The steel lid of a transformer tank, about 31 kg with its ribs, is set down and taken off with a two-leg sling, whose shackles have pins of up to 12 mm and are attached on the lid's long centre line, 400 mm to each side of its middle. Design the lifting point, one of which must be able to bear the whole lid if a leg goes slack; it also props a thin rain cover of about 11 kg, whose underside lies 27.5 mm above the lid, while the ribs nearby are 25 mm high. It stays outdoors under that cover for the life of the station, and 600 are needed a year.

Two jobs meet here: lifting the lid and holding up its cover. A plain upright plate does both, laser-cut from 6 mm S235, welded to the lid and painted with it.

- Its height is exactly 27.5 mm, so the cover rests on it and stays 2.5 mm above the ribs.
- A 14 mm hole at mid-height takes the 12 mm pin and leaves 6.75 mm of steel above it. The whole lid weighs 31 × 9.81 = 304 N, which shears that steel at 304 / (2 × 6.75 × 6) = 4 MPa.
- The plate is 70 mm long and stands along the line between the two lifting points. The slanting sling legs therefore pull in its plane, not across its thin side.
- The upper corners are rounded to 10 mm, so the cover does not rest on sharp points.

The model, in build123d:

```python
"""Lid lug."""

from functools import cache
from build123d import *

SHEET = 1.5
FLOOR_T = 6
RIM_Z = 1115
RIM_T = 10
LID_GASKET_T = 4
LID_T = 5
LID_Z = RIM_Z + RIM_T + LID_GASKET_T
COVER_Z = 1163
LID_LUG_L = 70
LID_LUG_H = COVER_Z - SHEET - LID_Z - LID_T
LID_LUG_HOLE = 14
PLATE_R = 10


def circles(d, points, plane=Plane.XY):
    with BuildSketch(plane) as pattern:
        with Locations(*points):
            Circle(d / 2)
    return pattern.sketch


def drill(d, points, plane=Plane.XY, reach=2000):
    """Holes square to the plane, which reach so far to each side of it."""
    extrude(circles(d, points, plane), reach, both=True, mode=Mode.SUBTRACT)


@cache
def make_lid_lug():
    """Lifts the lid; the cover rests on it."""
    with BuildPart() as part:
        with BuildSketch(Plane.XZ) as outline:
            Rectangle(LID_LUG_L, LID_LUG_H, align=(Align.CENTER, Align.MIN))
            fillet(outline.vertices().group_by(Axis.Y)[-1], PLATE_R)
        extrude(amount=FLOOR_T / 2, both=True)
        drill(LID_LUG_HOLE, [(0, LID_LUG_H / 2)], Plane.XZ)
    return part.part


result = make_lid_lug()
```
